A telescopic shaft turns a robot's tool. At its lower end, two carbon rods must be joined to the yoke of a universal joint; this is the piece between them.

Origin: the yoke's flat face, on the shaft's axis. The yoke brings two 5 mm dowels at x ±13, standing out 4.5 mm, and a central M6 screw that reaches 12 mm in. The rods are 16 mm in diameter, parallel to the axis, at x ±18, and come from the far side. They must be true within 0.03 mm, because a collar slides on them.

When the shaft closes fully, that collar strikes the far face, which lies at 25 mm. At the ends of its travel the shaft carries up to 5.1 kN. Peak torque is 36 N m. Keep within 75 mm across. One per robot, 300 a year.

The piece is a disc with holes from both sides, so I turn it from 6061 bar, 64 mm across and 25 mm thick, and drill and bore it in the mill.

The rods are bonded into 16.1 mm sockets, 18 mm deep. That gives each about 900 mm² of glue. When the shaft is drawn out fully, the rods carry the full 5.1 kN, and the bond sees 2.8 N/mm².

The glue gap lets a rod lie 0.05 mm off centre and lean, so the sockets alone don't hold the rods true within 0.03 mm. Both rods must cure in a gauge that does.

Rods and dowels lie on the same line, so their holes face each other. The sockets leave a 7 mm floor, and the 5.5 mm dowel holes leave 1.5 mm of that. Deeper sockets would soon break through. The dowel holes and the sockets must all be milled flat at the bottom, as a drill's point would go 1.5 mm deeper in a dowel hole and 4.8 mm deeper in a socket, and break through too.

The M6 thread is 14 mm deep and stands between the sockets with 7 mm of metal on each side. The far face stays flat in the middle for the collar to strike. Both rims have a 2.5 mm chamfer.

The model, in build123d:

```python
"""Lower rod holder. z = 0 is the far face, where the rods enter; the yoke's face is at z = -25."""

import math
from build123d import *

LEAD_IN, PRESS = 0.5, 0.02  # chamfer on the mouths of seats
BOND = 0.1  # glue gap on the diameter
YOKE_BASE = 35
YOKE_THREAD = 14
YOKE_DOWEL = 5
YOKE_DOWEL_R = 13
YOKE_DOWEL_DEPTH = 5.5
DOWEL_LEAD_IN = 0.3
ROD_HOLDER_D, ROD_HOLDER_END, SHAFT_ROD_D, SHAFT_ROD_R = 64, 60, 16, 18
ROD_HOLDER_H = ROD_HOLDER_END - YOKE_BASE
LOWER_RODS = 0
HOLDER_CHAMFER = 2.5
HOLDER_SEAM = (0.8, 0.5)  # width and depth of a groove round the rim, which this piece doesn't have
ROD_SEAT = 18
PITCH = {2.5: 0.45, 3: 0.5, 4: 0.7, 5: 0.8, 6: 1, 8: 1.25, 10: 1.5, 12: 1.75}
UP = (Align.CENTER, Align.CENTER, Align.MIN)
DOWN = (Align.CENTER, Align.CENTER, Align.MAX)


def tan(degrees):
    return math.tan(math.radians(degrees))


def outline(points, plane=Plane.XZ):
    """A closed polygon; on XZ it is the half section (r, z) of a turned piece."""
    with BuildSketch(plane) as sketch:
        with BuildLine():
            Polyline(*points, close=True)
        make_face()
    return sketch.sketch


def drill_depth(d, thread):
    return thread + 2.5 * PITCH[d]


def drilled(d, depth):
    """A blind hole down from z = 0, with the drill's point."""
    with BuildPart() as hole:
        revolve(outline([(0, 1), (d / 2, 1), (d / 2, -depth), (0, -depth - d / 2 * tan(31))]), Axis.Z)
    return hole.part


def tapped(d, thread):
    """A blind tapped hole down from z = 0."""
    with BuildPart() as hole:
        add(drilled(round(d - PITCH[d] + 0.01, 1), drill_depth(d, thread)))
        with Locations((0, 0, 1)):
            Cylinder(d / 2, thread + 1, align=DOWN)
    return hole.part


def lead_in(d, size=LEAD_IN):
    """The chamfer on the mouth of a hole that goes down from z = 0."""
    with BuildPart() as mouth:
        Cone(d / 2 - 0.2, d / 2 + size, size + 0.2, align=DOWN)
    return mouth.part


def yoke_dowel_holes(fit=PRESS):
    """The two dowel holes of a yoke's joint, down from z = 0; fit is how much wider they are than the dowels."""
    with BuildPart() as holes:
        with PolarLocations(YOKE_DOWEL_R, 2):
            Cylinder((YOKE_DOWEL + fit) / 2, YOKE_DOWEL_DEPTH, align=DOWN)
            add(lead_in(YOKE_DOWEL, DOWEL_LEAD_IN))
    return holes.part


def tube(outside, bore, length):
    with BuildPart() as ring:
        Cylinder(outside / 2, length, align=UP)
        Hole(bore / 2)
    return ring.part


rod_angle = LOWER_RODS
seam = False

with BuildPart() as holder:
    Cylinder(ROD_HOLDER_D / 2, ROD_HOLDER_H, align=DOWN)
    chamfer(holder.edges().filter_by(GeomType.CIRCLE), HOLDER_CHAMFER)
    if seam:
        with Locations((0, 0, -(ROD_HOLDER_H + HOLDER_SEAM[0]) / 2)):
            add(tube(ROD_HOLDER_D + 2, ROD_HOLDER_D - 2 * HOLDER_SEAM[1], HOLDER_SEAM[0]), mode=Mode.SUBTRACT)
    with PolarLocations(SHAFT_ROD_R, 2, rod_angle):
        Hole((SHAFT_ROD_D + BOND) / 2, ROD_SEAT)
        add(lead_in(SHAFT_ROD_D + BOND), mode=Mode.SUBTRACT)
    with Locations(Pos(0, 0, -ROD_HOLDER_H) * Rot(180, 0, 0)):
        add(tapped(6, YOKE_THREAD), mode=Mode.SUBTRACT)
        add(yoke_dowel_holes(), mode=Mode.SUBTRACT)

result = holder.part
```
